A 20 mm pivot pin carries a sprung drive arm under a factory cart and must neither creep out of its 10 mm steel lugs nor turn in them, yet come out quickly for service. The pin has a cross slot just outside the outer lug, 4.3 mm wide, with its flat floor 6 mm above the pin's axis; the lug is 44 mm wide there, has two M5 threads 12 mm either side of the axis and 17 mm above it, and ends under a floor plate 40 mm above the axis. Side forces pass through the arm itself, so only bush friction acts on the pin, at about 1 N m; the place gets wet, and 400 are needed a year.

A flat plate in the slot does both jobs: its faces stop the pin from sliding and its lower edge stops it from turning. I laser cut it from 4 mm S235, which leaves 0.3 mm of play in the slot's width.

The plate is 40 x 18 mm. Its lower edge lies 0.2 mm above the slot's floor and reaches almost 4 mm into the pin. The friction torque presses on that edge with only some 130 N, so two M5 screws in 5.5 mm holes are ample.

Its top edge is 24 mm above the axis, which leaves 16 mm below the floor plate. With the screws out, the keeper lifts clear of the pin and comes away. Tumbling takes off the cut's burrs, and zinc plating guards it against the wet.

CAD program (CadQuery, mm):

```python
"""Keeper. About the pin's axis."""

import cadquery as cq

CLEAR = {3: 3.4, 4: 4.5, 5: 5.5, 8: 9}  # ISO 273 clearance holes
SIDES = (-1, 1)  # left, right
PIN_SLOT_FLOOR = 6
KEEPER, KEEPER_T, KEEPER_HOLES = (40, 18), 4, [(s * 12, 17) for s in SIDES]

result = (
    cq.Workplane("XY")
    .center(0, PIN_SLOT_FLOOR + 0.2 + KEEPER[1] / 2)
    .rect(*KEEPER)
    .extrude(KEEPER_T)
    .edges("|Z")
    .fillet(3)
    .cut(cq.Workplane("XY").pushPoints(KEEPER_HOLES).circle(CLEAR[5] / 2).extrude(KEEPER_T))
)
```
